- Left upright of a chair's raked, upholstered back; 300 a year.
- Datum: the back's centreline, its foot, and its front face. Distances are outboard, up, and behind the face.
- Crest: meets it at 220 out, 700 up, on a line rising outward at 25 degrees. Upright 10 mm dowels at 210 and 232 out, 21 behind.
- Lower rail: 34 thick, 116 high, ends at 160 out. Dowels at 24, 56 and 88 up, 21 behind.
- Seat's rear rail: against the face up to 66. An M8 bolt crosses the face at 212 out, 53.5 up, 8 degrees off square; a 5 mm screw at 190 out, 32 up.
- Arm: its end meets the face from 203 to 236 out and from 246 to 286 up. A 10 mm dowel at 223 out, 271 up. An M6 bolt crosses at 221 out, 255 up, running 20 degrees outward.
- Cover nails: 198 out at the foot, 230 at the shoulder. Webbing and pad need a recess 10 deep, from 8 inside that line and from 86 up.
- Load: 280 N backward at 420 up.

This upright is show wood and the back's main beam in one. I rout it from a 34 mm beech board with the grain upright, then drill, stain and lacquer it. The dowel holes stay bare, and so do the faces glued to the crest, the lower rail, the seat's rail and the arm.

At the foot it spans from 160 to 237 mm out, which takes in the lower rail's end, the nail line and all the bolts. Above the arm the outer edge swings out to 278 mm at the shoulder and follows the nails round.

Just above the lower rail's recess edge, 280 N × 0.33 m = 92 N m. Counting only the 47 mm of width that keeps its full thickness, the stress is 10 MPa.

Both bolt heads sink into the rear face: 25 mm across for the M8 and its washer, 16 mm for the M6. Some 25 mm of wood stays under the M8's head. The front edge has a 12 mm round, and a groove 2.5 mm deep follows the nails. Both stop above the arm, which so meets a flat face.

CAD program (CadQuery, mm):

```python
"""Left stile."""

import math

import cadquery as cq

DOWEL_D = 10
DOWEL_L = 40
SCREW_D = 5
SCREW_CLEAR = 5.5
SHORT_SCREW = 45
M6_CLEAR = 7
M8_CLEAR = 9
SEAT_REAR = 235
RAKE, BACK_T = 8, 34
BACK_EDGE = (822, [(420, 25.5), (170, 77.5), (-1400, 13)])  # height, then tangent arcs: radius, degrees
NAIL_LINE = (751, [(500, 19), (100, 82), (-1650, 11)])
NAIL_FOOT = 78
GROOVE_OUT, GROOVE_END, GROOVE_R, GROOVE_DEEP = 16.5, 325, 4, 2.5
ROUND_R, ROUND_END, ROUND_PILOT = 12, 310, 4
REAR_ROUND = 5
REBATE_IN = 8
OPENING_IN = 38
REBATE_DEEP = 10
JOINT_AT, JOINT_SLOPE, CREST_DOWELS = (220, 700), 25, (-11, 13)
BACK_RAIL_DOWELS, BACK_SCREWS, BACK_SCREW_Y = (24, 56, 88), (-190, -75, -25, 25, 75, 190), 32
BACK_BOLT_AT = (212, 268, 53)
BACK_BOLT_L = 120
BACK_BOLT_SINK = 25
ARM_BOLT_AT, ARM_BOLT_SKEW, ARM_BOLT_L, ARM_BOLT_SINK, ARM_DOWEL_AT = (210, 255, -29), 20, 70, 16, (223, 271)  # in the back


def dowel_holes(places, d=DOWEL_D):
    return places.circle(d / 2).extrude(DOWEL_L / 2 + 1, both=True)


def bolt_hole(place, clear, length, sink):
    hole = place.circle(clear / 2).extrude(-(length + 3))
    return hole.union(place.circle(sink / 2).extrude(sink))


def back_line(shape, grow=0, foot=0):
    """The right half of a line round the back, from the top down to its foot."""
    top, arcs = shape
    x, y, way = 0, top + grow, 0  # way: angle below level
    spans = []
    for radius, degrees in arcs:
        r, start = radius + grow, way
        cx, cy = x - r * math.sin(way), y - r * math.cos(way)
        way += math.copysign(math.radians(degrees), radius)
        middle = (start + way) / 2
        x, y = cx + r * math.sin(way), cy + r * math.cos(way)
        spans.append(((cx + r * math.sin(middle), cy + r * math.cos(middle)), (x, y)))
    if foot > y:  # the line stops within its last arc
        way += (foot - y) / abs(r)
        middle = (start + way) / 2
        spans[-1] = (
            (cx + r * math.sin(middle), cy + r * math.cos(middle)),
            (cx + r * math.sin(way), cy + r * math.cos(way)),
        )
    line = cq.Workplane("XY").moveTo(0, top + grow)
    for middle, end in spans:
        line = line.threePointArc(middle, end)
    return line if foot > y else line.lineTo(x, foot)


def back_face(shape, grow=0, foot=0):
    return back_line(shape, grow, foot).lineTo(0, foot).close()


def rounder(place, start):
    """Half section of the cutter that rounds the front edge."""
    r = ROUND_R + 0.1  # the cutter stays 0.1 off both faces
    reach = ROUND_R + ROUND_PILOT
    return (
        place.moveTo(start, 2)
        .lineTo(start, -ROUND_R)
        .lineTo(reach - r, -ROUND_R)
        .threePointArc((reach - r * math.sqrt(0.5), -ROUND_R + r * math.sqrt(0.5)), (reach, r - ROUND_R))
        .lineTo(reach, 2)
        .close()
    )


INNER_HALF = back_line(NAIL_LINE, -OPENING_IN).wire().vertices("<Y").val().X
DOWEL_Z = -(BACK_T + REBATE_DEEP) / 2 + 1

# Half of the back, with its rear edge rounded
stile = (
    back_face(BACK_EDGE)
    .extrude(-BACK_T)
    .faces("<Z")
    .edges("not(<X or <Y)")
    .fillet(REAR_ROUND)
)

# Path of the cutter that rounds the front edge; the round stops above the arms.
round_path = back_line(BACK_EDGE, ROUND_PILOT, ROUND_END).wire()
round_start = cq.Plane(origin=(0, BACK_EDGE[0] + ROUND_PILOT, 0), xDir=(0, -1, 0), normal=(-1, 0, 0))
round_end = round_path.vertices("<Y").val().toTuple()
front_round = rounder(cq.Workplane(round_start), -ROUND_PILOT / 2).sweep(round_path.val(), transition="transformed")
round_stop = rounder(cq.Workplane("XZ", origin=round_end), 0).revolve(360, (0, 0, 0), (0, 1, 0))
stile = stile.cut(front_round.union(round_stop))

# Groove, cut with a ball
groove_z = GROOVE_R - GROOVE_DEEP
groove_path = back_line(NAIL_LINE, GROOVE_OUT, GROOVE_END).wire().translate((0, 0, groove_z))
groove_end = groove_path.vertices("<Y").val().toTuple()
groove = (
    cq.Workplane("YZ", origin=(0, NAIL_LINE[0] + GROOVE_OUT, groove_z))
    .circle(GROOVE_R)
    .sweep(groove_path.val(), transition="transformed")
    .union(cq.Workplane("XY", origin=groove_end).sphere(GROOVE_R))
)
stile = stile.cut(groove)

# Opening
stile = stile.cut(back_face(NAIL_LINE, -OPENING_IN).extrude(-BACK_T))

# Joint with the crest
crest_joint = cq.Workplane("XY", origin=(*JOINT_AT, 0)).transformed(rotate=(0, 0, JOINT_SLOPE))
stile = stile.cut(crest_joint.box(800, 400, 200, centered=(True, False, True)))

# Rebate
rebate = (
    back_face(NAIL_LINE, -REBATE_IN, NAIL_FOOT + REBATE_IN)
    .extrude(-REBATE_DEEP)
    .edges("|Z")
    .edges("<Y")
    .edges(">X")
    .fillet(12)
)
stile = stile.cut(rebate)

# Dowels to the crest, the back rail and the arm
for x in CREST_DOWELS:
    at = crest_joint.plane.toWorldCoords((x, 0, DOWEL_Z))
    stile = stile.cut(dowel_holes(cq.Workplane("XZ", origin=at.toTuple())))
rail_dowels = cq.Workplane("YZ", origin=(INNER_HALF, 0, DOWEL_Z)).pushPoints([(y, 0) for y in BACK_RAIL_DOWELS])
stile = stile.cut(dowel_holes(rail_dowels))
stile = stile.cut(dowel_holes(cq.Workplane("XY", origin=(*ARM_DOWEL_AT, 0))))

# The outermost back screw, from the rear
stile = (
    stile.faces("<Z")
    .workplane(origin=(BACK_SCREWS[-1], BACK_SCREW_Y, -BACK_T))
    .cskHole(SCREW_CLEAR, 2 * SCREW_D, 90, SHORT_SCREW)
)

# The back bolt lies level in the chair, so it is raked in the back
back_bolt = (
    bolt_hole(cq.Workplane("ZX", origin=BACK_BOLT_AT), M8_CLEAR, BACK_BOLT_L, BACK_BOLT_SINK)
    .translate((0, -SEAT_REAR, 0))
    .rotate((0, 0, 0), (1, 0, 0), RAKE - 90)
)
arm_bolt = bolt_hole(
    cq.Workplane("XY", origin=ARM_BOLT_AT).transformed(rotate=(0, 180 + ARM_BOLT_SKEW, 0)),
    M6_CLEAR,
    ARM_BOLT_L,
    ARM_BOLT_SINK,
)
stile = stile.cut(back_bolt).cut(arm_bolt)

result = stile.mirror("YZ")
```
